Air enters a hanging filter element through this cap, at 400 Nm³/h and 7 bar, from a socket of 40 mm bore and 13 mm depth in the fixed head above. Measured down from the socket's mouth, the rim of the removable bowl lies at 10 mm, with a bore of 94.8 mm and a face free out to 100 mm; it must carry the element against 100 N downward, and must not close over an element that is upside down. The cap also seals the ends of the element's layers, between tubes of 57 mm bore and 63.8 mm outside diameter, in oily air at 5 to 55 °C, and 10,000 are made a year.

PA6-GF30, injection moulded, gives spigot, resin trough and supports in one piece. The spigot is 39.6 mm across, with a 36 mm groove for a 2.5 mm O-ring, squeezed 20% in the socket. Spigot and groove are turned after moulding, so no parting line runs under the ring. The 32.5 mm bore passes the air at about 17 m/s and still leaves 1.7 mm of wall under the groove.

Three lugs rest on the bowl's rim, and air passes between them. They reach 99 mm across, too wide for the bowl's bore, so an inverted element stops the bowl from closing. Toes below them centre the cap with 0.5 mm of play a side.

Each lug carries 33 N about 14 mm from the cap's wall. At 9 mm high and 2.7 mm thick, it bends at 33 × 14 / 36 = 13 MPa. The layers are potted in a trough 6 mm wide and 8 mm deep.

The part in CadQuery (millimetres):

```python
"""Top cap, drawn upside down: the spigot points to -Z, and z = 0 is the trough's floor, 4.5 mm below the socket's mouth.

STOP_Z, SOCKET_Z and TOP_CAP_Z are heights in the housing instead, counted upward from the head's lower rim.
"""

import cadquery as cq

DRAFT = 1
STOP_Z, ROOM_R = 30, 50  # shoulder that stops the bowl
SOCKET_D = 40
SOCKET_Z = 40
BORE_TOP_R = 47.4
CAP_R, CAP_T, CAP_CONE = 34.5, 2.5, 0.5
CAP_WALL, CAP_RIM_H, CAP_FILLET, TROUGH_R = 2, 8, 0.5, 26.5
SPIGOT_D, SPIGOT_BORE, SPIGOT_L = SOCKET_D - 0.4, 32.5, 13
SPIGOT_TIP_Z = -CAP_T - SPIGOT_L
SPIGOT_RING_Z = 10.5
SPIGOT_GROOVE_D, SPIGOT_GROOVE_W = 36, 3.4  # 20% squeeze
END_PLAY = 1.5  # between the top cap and the socket's mouth
TOP_CAP_Z = SOCKET_Z - END_PLAY - CAP_CONE - CAP_T
LUGS = 3
LUG_W = 3
LUG_PLAY = 0.5
LUG_R, LUG_SEAT, TOE_R = ROOM_R - LUG_PLAY, TOP_CAP_Z - STOP_Z, BORE_TOP_R - LUG_PLAY


def groove(land_r, root_r, middle, width):
    """The corners of an O-ring groove, rising, or falling if the width is negative."""
    return [(land_r, middle - width / 2), (root_r, middle - width / 2), (root_r, middle + width / 2), (land_r, middle + width / 2)]


def round_off(sketch, *corners):
    """Rounds the corners of a sketch that lie nearest to (x, y, radius)."""
    for x, y, radius in corners:
        sketch = sketch.reset().vertices(cq.selectors.NearestToPointSelector((x, y, 0))).fillet(radius)
    return sketch.reset()


def turned(outline):
    """Revolves corners (radius, height) or (radius, height, fillet) about the Z axis."""
    points = [corner[:2] for corner in outline]
    half = cq.Sketch().polygon([*points, points[0]])
    half = round_off(half, *(corner for corner in outline if len(corner) == 3))
    return cq.Workplane("XZ").placeSketch(half).revolve(360, (0, 0, 0), (0, 1, 0))


TROUGH = [(CAP_R - CAP_WALL + 0.2, CAP_RIM_H), (CAP_R - CAP_WALL, 0, CAP_FILLET), (TROUGH_R, 0, CAP_FILLET), (TROUGH_R - 0.2, CAP_RIM_H)]
CAP_RIM = [(CAP_R + 0.2, CAP_RIM_H), *TROUGH, (TROUGH_R - CAP_WALL + 0.2, CAP_RIM_H), (TROUGH_R - CAP_WALL, 0, CAP_FILLET)]
TOE = [(TOE_R, LUG_SEAT), (TOE_R - 1, CAP_RIM_H)]
SPIGOT_NOSE = [(SPIGOT_D / 2 - 0.5, SPIGOT_TIP_Z), (SPIGOT_D / 2, SPIGOT_TIP_Z + 1)]


def cap_fins(outline):
    """Radial blades on a cap's rim, with these corners (radius, height)."""
    rim_top = cq.Plane(origin=(0, 0, CAP_RIM_H), xDir=(1, 0, 0), normal=(0, 0, -1))
    blades = (
        cq.Workplane(rim_top)
        .polarArray(CAP_R, 0, 360, LUGS)
        .rect(CAP_R, LUG_W)
        .extrude(CAP_RIM_H + CAP_T, taper=DRAFT)
    )
    return blades.intersect(
        turned([(CAP_R - CAP_WALL / 2, CAP_RIM_H), (CAP_R - CAP_WALL / 2, outline[0][1]), *outline])
    )


# The spigot and its groove are turned after moulding, so that no seam runs under the O-ring
r = SPIGOT_D / 2
cap = turned([(CAP_R, -CAP_T), *CAP_RIM, (SPIGOT_BORE / 2 + 0.2, 0, CAP_T), (SPIGOT_BORE / 2, SPIGOT_TIP_Z), *SPIGOT_NOSE,
              *groove(r, SPIGOT_GROOVE_D / 2, -SPIGOT_RING_Z, SPIGOT_GROOVE_W), (r, -CAP_T - CAP_CONE, CAP_FILLET)])
# The element hangs on the bowl's rim by three lugs, too wide for the bore; only their toes reach into it and centre the cap
cap = cap.union(cap_fins([(LUG_R - 0.1, -1), (LUG_R, LUG_SEAT), *TOE]))

result = cap
```
